This flap steers a drone in roll, on the left wing. x runs from the aircraft's middle toward the left tip, y from the leading edge, z up from the wing's flat underside.

It fills a gap from x 378 to 488 and continues the wing's Clark Y section, 168 mm chord and 23 mm thick, to the trailing edge. It turns 20° each way on a 2 mm carbon rod at y 127, z 6.1. The wing's edge in front is hollowed to a 6.6 mm radius about that rod.

A lever is glued in from below: its tab is 1.5 mm thick, from x 415.5 to 417, 12 mm long from y 134, and 3 mm deep. A stalled servo pulls it with 16 N; air load in fast flight is 1.1 N. Sun and dry air. Build 40 a year.

With only 1.1 N of air load, weight counts more than strength. The skin is a single 0.6 mm bead. It dents if gripped hard.

The nose is a cylinder of 5.95 mm radius about the hinge, so the 0.65 mm gap stays constant as the flap turns. A web at the hinge line ties the skins and carries a sleeve bored 2.3 mm, which supports the rod along the span. Each end has 0.5 mm clearance.

The lever's pull needs more than one bead. A solid pad surrounds its slot, which is 2 mm wide and 3.15 mm deep to leave room for glue.

It is printed in ASA, standing on a 0.9 mm outboard rib. The hinge bore is then upright and the pad's ramp needs no support. The inboard end stays open.

The model, in FreeCAD:

```python
"""Left aileron."""

import FreeCAD as App
import Part
from FreeCAD import Vector

SKIN = 0.85  # of the wing, two beads
AILERON_SKIN = 0.6
GLUE = 0.15  # bond line
SLIDE = 0.3  # on the diameter of a printed bore that a tube slides into
HORN_T = 1.5
MICRO_W = 12.2
MICRO_HORN_TOP = 15
CHORD, THICK, EDGE_T = 168, 23, 1
CLARK_X = (0, 0.4, 1.25, 2.5, 5, 7.5, 10, 15, 20, 30, 40, 50, 60, 70, 80, 90, 95, 100)  # Clark Y, per cent of the chord
CLARK_UP = (3.5, 4.55, 5.45, 6.5, 7.9, 8.85, 9.6, 10.69, 11.36, 11.7, 11.4, 10.52, 9.15, 7.35, 5.22, 2.8, 1.45, 0)
CLARK_LOW = (3.5, 2.6, 1.95, 1.45, 0.9, 0.57, 0.35, 0.09, 0)
AILERON_SEAM = 378
AILERON_END = 488
TIP_X = 526
RIB_T = 0.9
HINGE_Y = 127
HINGE_Z = MICRO_W / 2
HINGE_D = 2
AILERON_GAP = 0.5
SERVO_X = 402
HORN_X = SERVO_X + MICRO_HORN_TOP  # outboard face of the lever
X, Y, Z = Vector(1, 0, 0), Vector(0, 1, 0), Vector(0, 0, 1)


def block(xs, ys, zs):
    """A box between limits."""
    return Part.makeBox(xs[1] - xs[0], ys[1] - ys[0], zs[1] - zs[0], Vector(xs[0], ys[0], zs[0]))


def span(middle, size):
    return middle - size / 2, middle + size / 2


def rod(start, way, d, length, end_d=None):
    """A round boss or hole from a point along a direction; with end_d, a cone."""
    if end_d is None:
        return Part.makeCylinder(d / 2, length, start, way)
    return Part.makeCone(d / 2, end_d / 2, length, start, way)


def bore(start, way, d, length, lead=0.4):
    """A hole with a lead-in chamfer at its mouth."""
    hole = rod(start, way, d, length)
    mouth = rod(start - way * 0.2, way, d + 2 * lead + 0.4, lead + 0.4, d - 0.4)
    return [hole, mouth]


def outline(points):
    return Part.Face(Part.makePolygon(points + points[:1]))


def spline(points):
    curve = Part.BSplineCurve()
    curve.interpolate(points)
    return curve


def inset(points, wall):
    """The points of an anticlockwise curve, moved inward."""
    curve = spline(points)
    edge = curve.toShape()
    return [p + Z.cross(edge.tangentAt(curve.parameter(p))) * wall for p in points]


def wing_section(x, wall=0):
    """Clark Y on its flat underside; with a wall, the room inside it."""
    k = (THICK - EDGE_T / 3) / max(CLARK_UP)
    upper = [Vector(CHORD * s / 100, k * h + EDGE_T * s / 100, 0) for s, h in zip(CLARK_X, CLARK_UP)]
    points = upper[::-1] + [Vector(CHORD * s / 100, k * h, 0) for s, h in zip(CLARK_X[1:], CLARK_LOW[1:])]
    if wall:
        points = [p for p in inset(points, wall) if p.x < CHORD / 2 or p.y > wall + 0.6]
        points[-1] = Vector(points[-1].x, wall, 0)
    heel = Vector(x, points[0].x, wall)
    points = [Vector(x, p.x, p.y) for p in points]
    return Part.Face(Part.Wire([
        spline(points).toShape(),
        Part.LineSegment(points[-1], heel).toShape(),
        Part.LineSegment(heel, points[0]).toShape(),
    ]))


def wing_run(start, end, wall=0):
    """A length of the wing, or of the room inside it."""
    return wing_section(start, wall).extrude(X * (end - start))


def along_wing(y, z, d, xs=(0, TIP_X + 1)):
    return rod(Vector(xs[0], y, z), X, d, xs[1] - xs[0])


AILERON_X = (AILERON_SEAM + AILERON_GAP, AILERON_END - AILERON_GAP)
HORN_TAB = (HINGE_Y + 7, HINGE_Y + 19)


def aileron():
    (start, end), nose = AILERON_X, 2 * HINGE_Z - 0.3
    ahead = block((0, TIP_X), (-1, HINGE_Y), (-1, THICK + 1))

    room = wing_run(start - 1, end - RIB_T, AILERON_SKIN).cut(ahead)
    room = room.fuse(along_wing(HINGE_Y, HINGE_Z, nose - 2 * AILERON_SKIN, (start - 1, end - RIB_T))).removeSplitter()
    front, back = span(HINGE_Y, AILERON_SKIN)  # a web, flared into the upper skin
    web = outline([
        Vector(0, front, -1),
        Vector(0, back, -1),
        Vector(0, back, nose - 1.2),
        Vector(0, back + 2, nose + 1),
        Vector(0, front, nose + 1),
    ]).extrude(X * end)
    room = room.cut(web)
    room = room.cut(along_wing(HINGE_Y, HINGE_Z, HINGE_D + SLIDE + 2 * SKIN))
    pad = outline([
        Vector(HORN_X - 3, HINGE_Y, -1),
        Vector(HORN_X - 3, HINGE_Y, 4.2),
        Vector(HORN_X + 1.5, HINGE_Y, 4.2),
        Vector(HORN_X + 8, HINGE_Y, -1),
    ]).extrude(Y * (HORN_TAB[1] + 3 - HINGE_Y))  # pad for the horn, ramped to print
    room = room.cut(pad)

    flap = wing_run(start, end).cut(ahead)
    flap = flap.fuse(along_wing(HINGE_Y, HINGE_Z, nose, AILERON_X)).removeSplitter()
    flap = flap.cut(room)
    for tool in bore(Vector(end, HINGE_Y, HINGE_Z), -X, HINGE_D + SLIDE, end):
        flap = flap.cut(tool)
    flap = flap.cut(block(span(HORN_X - HORN_T / 2, HORN_T + 0.5), (HORN_TAB[0] - GLUE, HORN_TAB[1] + GLUE), (-1, 3 + GLUE)))
    return flap.removeSplitter()


result = aileron()
Part.show(result)
```
